Design the link between shoulder and elbow of a 300 kg palletizing robot; 600 a year. x runs from the shoulder axis to the elbow axis at 1,220; z runs along the pivots.

- Reducer: face at z 115, spigot 330 × 8, 24 M12 on 372. Its back is open, so the hub must hold its grease in, with M10 × 1 plugs to vent and drain it.
- Support journal, opposite: 150 mm pilot seating at z 47, eight M12 on 122. A crank turns below z −34.
- Elbow: two bearing units, 90 × 54, from z ±80 outward; retainers with six M6 on 128. The forearm's hub between them is 140 wide.
- Cables: clamped at x 300, z 3 and at x 920, z 125; they must cross over in between.
- Buffers, 125 across at z 86: tops 197 below and 240 before the shoulder, 133 below and 252 behind. Meet them flat at 102° forward and 46° back of upright. Each pushes back with up to 125 kN.

Peak shoulder torque is 13.5 kN m. A balancer pulls the elbow shaft with 17 kN at z −210.

The link must be stiff in bending and twist, carry cables inside and end in a fork. That is a hollow box, so it is a cored sand casting in ductile iron, with the reducer, journal and elbow seats machined.

The box has 14 mm walls. Just past the hub, at x 230, it measures 288 × 97 mm: 11 kN m on 640 cm³ gives 17 MPa, and the balancer's offset pull adds about 15. A hit on the front buffer brings more: 125 kN at 240 mm is 30 kN m, which leaves 24 kN m here, or 38 MPa. With the balancer that makes 53 MPa, about a fifth of the iron's yield. The depth is there for stiffness. At the hub the link stays above z 10, which leaves the cables a way between it and the crank. The box then widens to z ±116 at the elbow.

A window in each side face lets the cables enter on one side and leave on the other. The same windows support the core and let its sand out.

Each ear is 53 mm thick, with a 5 mm lip inside. The bearing seats on the lip and stands 6 mm proud, so its retainer clamps the bearing and not the ear.

Two lugs on the hub are angled to lie flat on their buffers.

CAD program (build123d, mm):

```python
"""Lower arm."""

from collections import namedtuple
from math import copysign, cos, hypot, radians, sin, tan
from build123d import *

SHOULDER_OFFSET, SHOULDER_HEIGHT = 390, 1650
LOWER_ARM = 1220
J2_RANGE = (-44, 100)


def polar(radius, angle):
    return radius * cos(radians(angle)), radius * sin(radians(angle))


def circle_of(diameter, count, start=0, skip=()):
    return [polar(diameter / 2, start + 360 * k / count) for k in range(count) if k not in skip]


def grid_of(xs, ys):
    return [(x, y) for x in xs for y in ys]


STOCK, DRAFT, CAST_EDGE, LEAD_IN, SPOT = 3, 1.5, 5, 0.8, 3
PITCH = {3: 0.5, 4: 0.7, 5: 0.8, 6: 1, 8: 1.25, 10: 1.5, 12: 1.75, 16: 2, 20: 2.5}
TAP_DRILL = {3: 2.5, 4: 3.3, 5: 4.2, 6: 5, 8: 6.8, 10: 8.5, 12: 10.2, 16: 14, 20: 17.5}
PORT = 10
PORT_PITCH = 1
CENTRE = [(0, 0)]
WAYS = {"+X": Vector(1, 0, 0), "-X": Vector(-1, 0, 0), "+Y": Vector(0, 1, 0), "-Y": Vector(0, -1, 0), "+Z": Vector(0, 0, 1), "-Z": Vector(0, 0, -1)}
Cut = namedtuple("Cut", "kind way level spots d depth cored", defaults=(0, 0))


def point_of(cut, spot, deeper=0):
    place = list(spot)
    place.insert("XYZ".index(cut.way[1]), cut.level)
    return Vector(place) - WAYS[cut.way] * deeper


def mouths(cut, deeper=0):
    """A frame at each of a feature's places, with Z out of the metal."""
    return [Location(Plane(point_of(cut, spot, deeper), x_dir=WAYS["+Y" if "X" in cut.way else "+X"], z_dir=WAYS[cut.way])) for spot in cut.spots]


def spun(*profile):
    """A solid of revolution about Z from (radius, z) corners."""
    with BuildPart() as part:
        with BuildSketch(Plane.XZ):
            Polygon(*profile, align=None)
        revolve(axis=Axis.Z)
    return part.part


def ring(outside, inside, low, high):
    return spun((inside / 2, low), (outside / 2, low), (outside / 2, high), (inside / 2, high))


def room_of(cut):
    """The metal that a feature takes away, at its own origin."""
    if cut.kind == "flat":
        return Solid.make_box(*cut.d, 2 * STOCK, Plane((-cut.d[0] / 2, -cut.d[1] / 2, 0)))
    if cut.kind == "face":
        return ring(cut.d + 10, 0, 0, 2 * STOCK)
    r, floor = cut.d / 2, -cut.depth
    if cut.kind == "seat":
        return spun((0, floor), (r, floor), (r, -LEAD_IN), (r + LEAD_IN, 0), (0, 0))
    if cut.kind == "tap":
        core, drilled = TAP_DRILL[cut.d] / 2, floor - 3 * PITCH[cut.d]
        return spun((0, drilled - core * tan(radians(20))), (core, drilled), (core, floor), (r, floor), (r, 0), (0, 0))
    if cut.kind == "port" and cut.cored:
        core = (cut.d - PORT_PITCH) / 2
        return spun((0, -cut.cored), (core, -cut.cored), (core, floor), (r, floor), (r, 0), (0, 0))
    if cut.kind == "dowel":
        return spun((0, floor - 2 - r * tan(radians(20))), (r - 0.15, floor - 2), (r - 0.15, floor), (r, floor), (r, 0), (0, 0))
    return ring(cut.d, 0, floor, 0)


def machine(*cuts):
    """Takes these features out of the part that is being built."""
    if cuts:
        add([at * room for cut, room in zip(cuts, map(room_of, cuts)) for at in mouths(cut)], mode=Mode.SUBTRACT)


def fixture_holes(top, bottom, *spots):  # they hold a wide piece on the mill's plate
    return Cut("fixture", "+Z", top, spots, 7, top - bottom)


def ports(way, level, spots, through):
    return Cut("port", way, level, spots, PORT, through)


def outline(*corners):
    """A face from (x, y, corner radius) corners."""
    clockwise = sum(a[0] * b[1] - a[1] * b[0] for a, b in zip(corners, corners[1:] + corners[:1])) < 0
    with BuildSketch() as sketch:
        Polygon(*(corner[:2] for corner in corners[::-1 if clockwise else 1]), align=None)
        for radius in sorted({corner[2] for corner in corners} - {0}):
            vertices = sketch.vertices()
            fillet([min(vertices, key=lambda v: hypot(v.X - x, v.Y - y)) for x, y, r in corners if r == radius], radius)
    face = sketch.face()
    return face if face.normal_at().Z > 0 else -face


def oblong(x0, y0, x1, y1, radius):
    return outline((x0, y0, radius), (x1, y0, radius), (x1, y1, radius), (x0, y1, radius))


def slab(face, low, high, parting, edge=CAST_EDGE):
    """A cast plate with that outline at the parting, drafted both ways, with rounded edges."""
    with BuildPart() as part:
        for end in (low, high):
            if end != parting:
                extrude(Pos(0, 0, parting) * (face if end > parting else -face), abs(end - parting), taper=DRAFT)
        if edge:
            fillet([e for end in (low, high) if end != parting for e in part.edges().filter_by_position(Axis.Z, end - 0.01, end + 0.01)], edge)
    return part.part


def boss(x, y, radius, low, high, parting):
    """A round cast boss, drafted both ways."""
    lean = tan(radians(DRAFT))
    return Pos(x, y) * spun((0, low), (radius - lean * (parting - low), low), (radius, parting), (radius - lean * (high - parting), high), (0, high))


def cast_hole(x, y, diameter, low, high, parting):
    """A hole that the sand of both flasks leaves; it is narrowest at the parting."""
    lean, radius = tan(radians(DRAFT)), diameter / 2
    return Pos(x, y) * spun((0, low), (radius + lean * (parting - low), low), (radius, parting), (radius + lean * (high - parting), high), (0, high))


def cast_dish(x, y, radius, mouth, floor, edge=CAST_EDGE):
    """A round hollow that narrows toward its floor."""
    with BuildPart() as part:
        revolve(Plane.XZ * outline((0, mouth, 0), (radius, mouth, 0), (radius - tan(radians(DRAFT)) * abs(floor - mouth), floor, edge), (0, floor, 0)), Axis.Z)
    return Pos(x, y) * part.part


def beam(rows, parting, corner, wall=0):
    """A flowing box beam along X through rows (x, y0, y1, z0, z1), or with a wall the room inside it."""
    lean = tan(radians(DRAFT + 0.5))
    with BuildPart() as part:
        for x, y0, y1, z0, z1 in rows:
            y0, y1, z0, z1 = y0 + wall, y1 - wall, z0 + wall, z1 - wall
            under, over = lean * (parting - z0), lean * (z1 - parting)
            with BuildSketch(Plane.YZ.offset(x)):
                add(outline((y0, parting, 0), (y0 + under, z0, corner - wall), (y1 - under, z0, corner - wall),
                            (y1, parting, 0), (y1 - over, z1, corner - wall), (y0 + over, z1, corner - wall)))
        loft()
    return part.part


def slot(x0, y0, x1, y1, width):
    with BuildSketch() as sketch:
        SlotCenterPoint(((x0 + x1) / 2, (y0 + y1) / 2), (x1, y1), width)
    return sketch.face()


BUFFER_HEIGHT = 100
CLAMP_SCREWS = [(0, -19), (0, 19)]


def clamp_screws(x, y, angle):
    return [(x + dx, y + dy) for dx, dy in circle_of(2 * CLAMP_SCREWS[1][1], 2, angle + 90)]


def clamp_cuts(way, level, x, y, angle):
    return [Cut("pocket", way, level + SPOT * WAYS[way].Z, [(x, y)], 66, SPOT), Cut("tap", way, level, clamp_screws(x, y, angle), 6, 11)]


Reducer = namedtuple("Reducer", "flange thick body spigot deep output height bore passage case_ring out_ring case_screw case_bolts out_screw out_bolts")
ARM_REDUCER = Reducer(flange=395, thick=24, body=350, spigot=330, deep=8, output=320, height=146, bore=55, passage=46, case_ring=340, out_ring=250,
                      case_screw=12, case_bolts=circle_of(372, 24, 7.5), out_screw=16, out_bolts=circle_of(286, 12))
UNIT_D = 90


def around(x, y, spots):
    return [(x + dx, y + dy) for dx, dy in spots]


def both_faces(x, y, radius, low, high):
    return [Cut("face", "-Z", low, [(x, y)], 2 * radius), Cut("face", "+Z", high, [(x, y)], 2 * radius)]


EAR_INNER = 75
EAR_R = 84
TAPER_D = 100
EAR_LIP, EAR_LIP_D = 2, 93
FORK_BOLTS = circle_of(128, 6)
ELBOW_EAR = 128
ELBOW_UNIT_AT = 80
ELBOW_LIP_D = 82
TURRET_Z = 1320
DECK = 100
FRONT_SEAT = 33
REAR_SEAT = DECK - SPOT
FRONT_PADS = grid_of((-630,), (-86, 86))
REAR_PADS = grid_of((-138,), (-86, 86))
OVERRUN = 2  # degrees past each end of the arm's travel, where its lug meets the buffer
HUB_R, HUB_FACE, CLAMP_PAD, LUG_SIDE = 200, 115, 125, 108
ARM_PARTING, ARM_WALL, ARM_CORNER, FORK_ROOT, ELBOW_CORED = 55, 14, 28, 880, 70
ARM_ROWS = [(60, -175, 138, 20, 110), (230, -160, 128, 14, 111), (440, -139, 122, -20, 113), (650, -120, 116, -75, 115), (860, -107, 107, -112, 116),
            (1040, -95, 95, -116, 116), (LOWER_ARM, -74, 74, -116, 116)]
ARM_CLAMPS = [(300, 0, 0), (920, 0, 0)]  # on the -Z face at the shoulder, on the +Z face at the elbow
SHOULDER_PAD = 3
JOURNAL_FLANGE = 150
JOURNAL_SEAT = ARM_PARTING - 8
JOURNAL_SCREWS = circle_of(122, 8, 22.5)
ARM_PORTS = ports("-Z", ARM_PARTING - 12, circle_of(230, 6), 24)


def hub_cuts(way, level):
    return [Cut("face", way, level, CENTRE, 2 * HUB_R, cored=296), Cut("seat", way, level, CENTRE, ARM_REDUCER.spigot, ARM_REDUCER.deep + 1, 296),
            Cut("tap", way, level, ARM_REDUCER.case_bolts, 12, 25)]


def ear_cuts(way, level, x, seat=TAPER_D, floor=EAR_INNER + EAR_LIP, lip=EAR_LIP_D, cored=0):
    """A bearing's seat, which ends on a lip at `floor` from the fork's middle, and the holes of its cap."""
    return [Cut("pocket", way, level, [(x, 0)], lip, abs(level) - EAR_INNER + STOCK, cored), Cut("seat", way, level, [(x, 0)], seat, abs(level) - floor, lip),
            Cut("tap", way, level, around(x, 0, FORK_BOLTS), 6, 13)]


def stop_lug(pad_x, pad_seat, angle):
    """The outline of a lug on a hub, which lies flat on that pad when its link stands at that angle."""
    middle, level = pad_x + SHOULDER_OFFSET, TURRET_Z + pad_seat + BUFFER_HEIGHT - SHOULDER_HEIGHT
    way = copysign(1, middle)
    tip = middle + way * 55
    return Rot(0, 0, -angle) * outline((way * 20, level + 12, 5), (middle - way * 70, level, 20), (tip, level, 10), (tip, level + 40, 20),
                                       (way * 170, level + 150, 10), (way * 20, level + 150, 5))


LOWER_ARM_CUTS = [*both_faces(LOWER_ARM, 0, EAR_R + 4, -ELBOW_EAR, ELBOW_EAR), *hub_cuts("+Z", HUB_FACE),
                  fixture_holes(ARM_PARTING + 12, ARM_PARTING - 12, *ARM_PORTS.spots),
                  ARM_PORTS, Cut("seat", "-Z", ARM_PORTS.level, CENTRE, JOURNAL_FLANGE, JOURNAL_SEAT - ARM_PORTS.level),
                  Cut("thread", "-Z", JOURNAL_SEAT, JOURNAL_SCREWS, 12, ARM_PARTING + 12 - JOURNAL_SEAT),
                  *(fixture_holes(120, 85, *grid_of((1000, 1040), (-45, 45)))._replace(way=way, level=z) for way, z in (("+Z", 120), ("-Z", -120))),
                  *clamp_cuts("-Z", SHOULDER_PAD, *ARM_CLAMPS[0]), *clamp_cuts("+Z", CLAMP_PAD, *ARM_CLAMPS[1]),
                  *(cut for way, z in (("-Z", -ELBOW_EAR), ("+Z", ELBOW_EAR))
                    for cut in ear_cuts(way, z, LOWER_ARM, UNIT_D - 0.03, ELBOW_UNIT_AT, ELBOW_LIP_D, ELBOW_CORED))]


def lower_arm_body():
    with BuildPart() as part:
        add(beam(ARM_ROWS, ARM_PARTING, ARM_CORNER))
        add(boss(0, 0, HUB_R, 10, HUB_FACE + STOCK, ARM_PARTING))
        add(boss(LOWER_ARM, 0, EAR_R + 4, -ELBOW_EAR - STOCK, ELBOW_EAR + STOCK, ARM_PARTING))
        add(boss(*ARM_CLAMPS[0][:2], 32, SHOULDER_PAD - SPOT, ARM_PARTING + 5, ARM_PARTING))
        add(boss(*ARM_CLAMPS[1][:2], 32, ARM_PARTING - 5, CLAMP_PAD + SPOT, ARM_PARTING))
        add(slab(stop_lug(REAR_PADS[0][0], REAR_SEAT, 90 + J2_RANGE[0] - OVERRUN), ARM_PARTING, LUG_SIDE, ARM_PARTING))
        add(slab(stop_lug(FRONT_PADS[0][0], FRONT_SEAT, 90 + J2_RANGE[1] + OVERRUN), ARM_PARTING - 7, LUG_SIDE, ARM_PARTING))
        add([cast_dish(0, 0, 150, HUB_FACE + STOCK, ARM_PARTING + 12, 12), cast_dish(0, 0, 150, 10, ARM_PARTING - 12, 12)], mode=Mode.SUBTRACT)
        add(cast_hole(LOWER_ARM, 0, ELBOW_CORED, -ELBOW_EAR - STOCK, ELBOW_EAR + STOCK, ARM_PARTING), mode=Mode.SUBTRACT)
    return part.part


def lower_arm_cores():
    """The hollow with its two cable windows, and the gap of the fork."""
    with BuildPart() as hollow:
        add(beam(ARM_ROWS, ARM_PARTING, ARM_CORNER, ARM_WALL))
        split(bisect_by=Plane.YZ.offset(FORK_ROOT - 20), keep=Keep.BOTTOM)
        add(ring(2 * HUB_R + 4, 0, -150, 150), mode=Mode.SUBTRACT)
        add(slab(slot(400, 0, 560, 0, 84), -100, ARM_PARTING - 5, ARM_PARTING - 5, 0))
        add(slab(slot(640, 0, 790, 0, 84), ARM_PARTING + 5, 160, ARM_PARTING + 5, 0))
    with BuildPart() as gap:
        edge = [(FORK_ROOT, 92, 25), (LOWER_ARM - 140, 92, 40), (LOWER_ARM - 95, EAR_INNER, 20), (LOWER_ARM + 200, EAR_INNER, 0)]
        extrude(Plane.XZ * outline(*((x, -z, r) for x, z, r in edge), *edge[::-1]), 200, both=True)
        add(slab(oblong(FORK_ROOT - 20, -160, LOWER_ARM + 140, 160, 20), -100, 100, ARM_PARTING, 0), mode=Mode.INTERSECT)
    return [hollow.part, gap.part]


with BuildPart() as arm:
    add(lower_arm_body())
    add(lower_arm_cores(), mode=Mode.SUBTRACT)
    machine(*LOWER_ARM_CUTS)

result = arm.part
```
